This member closes the top of a cabinet's side frame, between a front and a rear post. Both posts are 25 mm square 304 tube with 2 mm walls. Their outer faces stand 838 mm apart, and their tops are cut at 45° to meet it. A side cover of about 4 kg is held off the frame by two spacers with M4 studs, 6 mm long. Measured from the front post's front face they sit at 160 and 680 mm, 12.5 mm below the frame's top. The left and right sides of the cabinet should take the same part, which makes 40 a year, in a cleanroom that is wiped down often.

Because the posts are 25 mm square tube with mitred tops, I use the same 25 × 25 × 2 mm tube in 304. The corners then close flush, with no open tube ends to trap dirt. The long upper side measures 838 mm, and each end is sawn at 45°.

The spacers screw straight into the tube. Each M4 hole goes through both side walls at mid-height. That lets one part serve left and right: whichever wall faces outward has its thread. A 2 mm wall gives nearly three turns of M4, which is enough for a cover of 4 kg on two spacers. The 6 mm studs end inside the hollow.

Sawing, two drilled and tapped holes and passivating after welding are all it needs.

The part in OpenSCAD (millimetres):

```openscad
// Side rail. The front post's front face lies at x = SKIN_DEEP, the frame's top at z = TUBE / 2.

$fn = 96;

TUBE = 25;
TUBE_WALL = 2;
TUBE_CORNER = 3;
DEPTH = 860;
SKIN_DEEP = 22;
POST_XS = [SKIN_DEEP + TUBE / 2, DEPTH - TUBE / 2];
SIDE_PANEL_X = (SKIN_DEEP + DEPTH) / 2 + 1;
CATCH_PITCH = 520;
CATCH_XS = [SIDE_PANEL_X - CATCH_PITCH / 2, SIDE_PANEL_X + CATCH_PITCH / 2];
CATCH_HOLE = 4;
eps = 0.1;


module rounded_square(size, radius) {
    offset(r = radius)
        offset(delta = -radius)
            square(size, center = true);
}


// Square tube along X.
module box_tube(start, end) {
    translate([start, 0, 0])
        rotate([90, 0, 90])
            linear_extrude(end - start)
                difference() {
                    rounded_square(TUBE, TUBE_CORNER);
                    rounded_square(TUBE - 2 * TUBE_WALL, TUBE_CORNER - TUBE_WALL);
                }
}


// All that lies between the two 45 degree mitres, which cross the tube's axis at POST_XS.
module between_mitres() {
    rotate([90, 0, 0])
        linear_extrude(2 * TUBE, center = true)
            polygon([
                [POST_XS[0] + TUBE, -TUBE],
                [POST_XS[1] - TUBE, -TUBE],
                [POST_XS[1] + TUBE, TUBE],
                [POST_XS[0] - TUBE, TUBE]
            ]);
}


difference() {
    intersection() {
        box_tube(SKIN_DEEP - eps, DEPTH + eps);
        between_mitres();
    }
    for (x = CATCH_XS)
        translate([x, 0, 0])
            rotate([90, 0, 0])
                cylinder(d = CATCH_HOLE, h = TUBE + 2 * eps, center = true);
}
```
